The right side frame of a vacuum coater joins base, saddle, shelf, deck and rear panel, and carries half the fitted chamber's weight, 130 N. Places being y/z from cabinet front and bench, its inner face, 135 from the middle, takes saddle (M5 at 55/215, 145/215), shelf (M4 at 215/427, 415/427), cable bridge (M4 at 319/207, 333/207), clips (M5 at 225/160, 320/160), six cable tie mounts (holes of 8×4.8, their long way level at 200/402, 285/402, 395/579, upright at 435/480, rising rearward at 45° at 128/110, 132/72) and two boards (M3: eight at the corners and mid-sides of 100×160 round 380/325, four 50×30 apart round 130/165); screw lines 123 from the middle meet the base (z 32.35; M5 at y 155, 275, 395; M8 foot studs at y 128, 420), deck (z 601; M4 at y 200, 300, 430) and rear panel (y 455; M4 at z 70, 320, 575). An 80 mm port crosses its plane at 77/360, the front cover's inside passes 30/130 and 65/58, air enters round 381/72, hands reach pump heads round 266/109, breaker and fuses through the sheet round 388/184; 300 a year.

Base, deck and rear panel meet the frame on three sides, so I fold one 3.04 mm steel sheet with a 24 mm flange on each. Laser and brake need no special tool at 300 a year, and zinc plating protects the steel.

Above z 255 the sheet starts at y 150, since the port reaches back to y 117. Below, an arm runs forward to y 30 for the saddle. Its lower edge slants back, because a nose going straight down would meet the front cover at z 130. Where the arm leaves the base it is 177 mm deep: 130 N × 49 mm / (3.04 × 177² / 6) gives 0.4 MPa.

One window lies behind the air inlet, another bares the pump heads and a third, 87 × 88 mm, lets a hand in to breaker and fuses. With two more they save 1.7 kg. The top and rear flanges have 5.4 mm holes for clinch nuts, as the sheet itself would hold only four turns of M4. The foot studs pass through 9 mm holes.

CAD program (build123d, mm):

```python
"""Right frame."""

from math import cos, radians, sin, tan
from build123d import *

X, Y, Z = Vector(1, 0, 0), Vector(0, 1, 0), Vector(0, 0, 1)
SIDES = (-1, 1)  # left, right
CUT = Mode.SUBTRACT
CLEAR = {2: 2.4, 3: 3.4, 4: 4.5, 5: 5.5, 6: 6.6, 8: 9}  # clearance holes


def polar(r, angle):
    return r * cos(radians(angle)), r * sin(radians(angle))


def corners(u, v):
    return [(a * u, b * v) for a in SIDES for b in SIDES]


def at(point, way=Z, x_dir=None):
    """The place at a point whose z axis runs along way."""
    return Plane(origin=point, x_dir=x_dir, z_dir=way).location


PANEL = 1.52
BASE_Z, BASE_T, BASE_FRONT = 26, 6.35, 92
BASE_TOP = BASE_Z + BASE_T
FRAME_X, FRAME_T, FRAME_TOP, FLANGE, FLANGE_X = 138, 3.04, 601, 24, 123  # FLANGE_X: the line of the flanges' screws
FRAME_IN = FRAME_X - FRAME_T
FRAME_POST_Y, FRAME_NOSE_Z, FRAME_SLANT = 150, 170, 20
FRAME_WINDOWS, FRAME_WINDOW_R = ((352, 432, 50, 125), (175, 337, 55, 142), (180, 312, 260, 385), (180, 425, 465, 570)), 10  # y and z, from and to; the second bares the pump's heads
RAIL_WINDOW = (345, 432, 140, 228)  # on the right, a hand reaches breaker and fuses here
PANEL_BACK = 458
REAR_Y = PANEL_BACK - PANEL  # outer face of the rear panel
FRAME_BACK = REAR_Y - PANEL
FOOT_Y = (128, 420)
FRAME_FOOT_Y = (155, 275, 395)
REAR_SCREW_Z = (70, 320, 575)
LUG_Y = (200, 430)
DECK_SCREW_Y = 300
SADDLE_Y, SADDLE_SCREWS = (32, 168), [(55, 215), (145, 215)]
SHELF_SCREWS = [(215, 427), (415, 427)]
LOWER_CLIPS = [(y, 160) for y in (320, 225)]
CONTROLLER_AT = (380, 325)
CONTROLLER_HOLES = [(u, v) for u in (-50, 0, 50) for v in (-80, 0, 80) if u or v]
OSCILLATOR_AT = (130, 165)
OSCILLATOR_HOLES = corners(25, 15)
CLINCH = {4: (5.4, 7.9), 5: (6.4, 8.7)}
BODY_Z = 235
TIE_HOLE = (8, 4.8, 0.8)
BRIDGE_Y = 326
BRIDGE_Z = 222
BRIDGE_RAMP = 45
BRIDGE_KNEE = -62
BRIDGE_TOP = BRIDGE_Z + (FRAME_IN + BRIDGE_KNEE) * tan(radians(BRIDGE_RAMP))
BRIDGE_SCREWS = {s: [(BRIDGE_Y + v, z) for v in (-7, 7)] for s, z in zip(SIDES, (BRIDGE_TOP + 15, BRIDGE_Z - 15))}
FRAME_TIES = {-1: {"feed": (420, 134, Z), "bond": (410, 280, Y), "gauge side": (335, 402, Y), "left": (250, 400, Z), "door": (163, 327, Y), "earth riser": (435, 520, Z)},  # y, z and the way of the bundle
              1: {"gas": (285, 402, Y), "bay": (200, 402, Y), "riser": (435, 480, Z), "top": (395, 579, Y), "nose": (128, 110, Y + Z), "toe": (132, 72, Y + Z)}}


def rod(d, z0, z1, places=((0, 0),), mode=Mode.ADD):
    with Locations(*[(x, y, (z0 + z1) / 2) for x, y in places]):
        Cylinder(d / 2, abs(z1 - z0), mode=mode)


def bore(d, z0, z1, places=((0, 0),)):
    rod(d, z0, z1, places, CUT)


def drill(d, points, way, depth, mode=CUT):
    with Locations(*[at(point, way) for point in points]):
        rod(d, 0, depth, mode=mode)


def outline(points, r=0):
    with BuildSketch() as sketch:
        with BuildLine():
            Polyline(*points, close=True)
        make_face()
        if r:
            fillet(sketch.vertices(), r)
    return sketch.sketch


def window(u0, u1, v0, v1, r):
    return outline([(u0, v0), (u1, v0), (u1, v1), (u0, v1)], r)


def slab(sketch, axis, a, b, mode=Mode.ADD):
    """Extrudes a sketch from a to b along X (drawn in y, z), Y (in x, z) or Z (in x, y)."""
    plane = Plane.YZ.offset(a) if axis == X else Plane.XZ.offset(-a) if axis == Y else Plane.XY.offset(a)
    extrude(plane * sketch, abs(b - a), dir=axis * (1 if b > a else -1), mode=mode)


def course(start, heading, steps, inset=0):
    """Draws flats and bends (positive to the left), inset to the right; gives the two ends."""
    point, right = Vector(*start), lambda h: Vector(*polar(1, h - 90))
    first = point + right(heading) * inset
    for step in steps:
        if isinstance(step, tuple):
            r, angle = step[0] * (1 if step[1] < 0 else -1), step[1]
            centre = point + right(heading) * r
            ThreePointArc(*[centre - right(heading + angle * k) * (r - inset) for k in (0, 0.5, 1)])
            heading += angle
            point = centre - right(heading) * r
        else:
            ahead = point + Vector(*polar(step, heading))
            Line(point + right(heading) * inset, ahead + right(heading) * inset)
            point = ahead
    return first, point + right(heading) * inset


def strip(start, heading, steps, t, inset=0):
    """The section of a sheet of thickness t that lies to the right of a course."""
    with BuildSketch() as sketch:
        with BuildLine():
            for ends in zip(course(start, heading, steps, inset), course(start, heading, steps, inset + t)):
                Line(*ends)
        make_face()
    return sketch.sketch


def fold(point, out, up, width, height, t):
    """A flange of inside radius t; point is the middle of its outer corner, as if this were sharp."""
    section = strip((-2 * t, 0), 0, [(2 * t, 90), height - 2 * t], -t)
    extrude(Plane(origin=point, x_dir=out, z_dir=out.cross(up)) * section, width / 2, both=True)


def tie_holes(places, t):
    """Seats for tie mounts, in a sheet of this thickness."""
    for place in places:
        with BuildSketch(Plane(place)) as hole:
            RectangleRounded(*TIE_HOLE)
        extrude(hole.sketch, -t, mode=CUT)


def side_frame(side, holes, *windows):
    """A frame drawn as the right-hand one, outer face on x = 0, with that side's tie mounts, further holes of (size, y, z), and further windows."""
    t, toe, nose, post, x = FRAME_T, BASE_FRONT + 12, SADDLE_Y[0] - 2, FRAME_POST_Y, FLANGE_X - FRAME_X
    low, high, back = BASE_TOP + 2 * t, FRAME_TOP - 2 * t, FRAME_BACK - 2 * t
    holes = holes + [(5, *p) for p in SADDLE_SCREWS] + [(4, *p) for p in SHELF_SCREWS + BRIDGE_SCREWS[side]]
    with BuildPart() as part:
        slab(outline([(toe, low), (back, low), (back, high), (post, high), (post, BODY_Z + FRAME_SLANT), (post - FRAME_SLANT, BODY_Z),
                      (nose, BODY_Z), (nose, FRAME_NOSE_Z), (toe, low + FRAME_SLANT)]), X, -t, 0)
        fold((0, (toe + back) / 2 - 2, BASE_TOP), -Z, -X, back - toe - 4, FLANGE, t)
        fold((0, (post + back) / 2 - 2, FRAME_TOP), Z, -X, back - post - 4, FLANGE, t)
        fold((0, FRAME_BACK, (low + high) / 2), Y, -X, high - low - 8, FLANGE, t)
        for opening in FRAME_WINDOWS + windows:
            slab(window(*opening, FRAME_WINDOW_R), X, -t, 0, CUT)
        for size, y, z in holes:
            drill(CLEAR[size], [(0, y, z)], -X, t)
        bore(CLEAR[5], BASE_TOP, BASE_TOP + t, [(x, y) for y in FRAME_FOOT_Y])
        bore(CLEAR[8], BASE_TOP, BASE_TOP + t, [(x, y) for y in FOOT_Y])
        bore(CLINCH[4][0], FRAME_TOP - t, FRAME_TOP, [(x, y) for y in (*LUG_Y, DECK_SCREW_Y)])
        drill(CLINCH[4][0], [(x, FRAME_BACK, z) for z in REAR_SCREW_Z], -Y, t)
        tie_holes([at((0, y, z), X, way) for y, z, way in FRAME_TIES[side].values()], t)
    return part.part


def board_posts():
    return [(y + u, z + v) for (y, z), holes in ((CONTROLLER_AT, CONTROLLER_HOLES), (OSCILLATOR_AT, OSCILLATOR_HOLES)) for u, v in holes]


result = side_frame(1, [(3, *p) for p in board_posts()] + [(5, *p) for p in LOWER_CLIPS], RAIL_WINDOW)
```
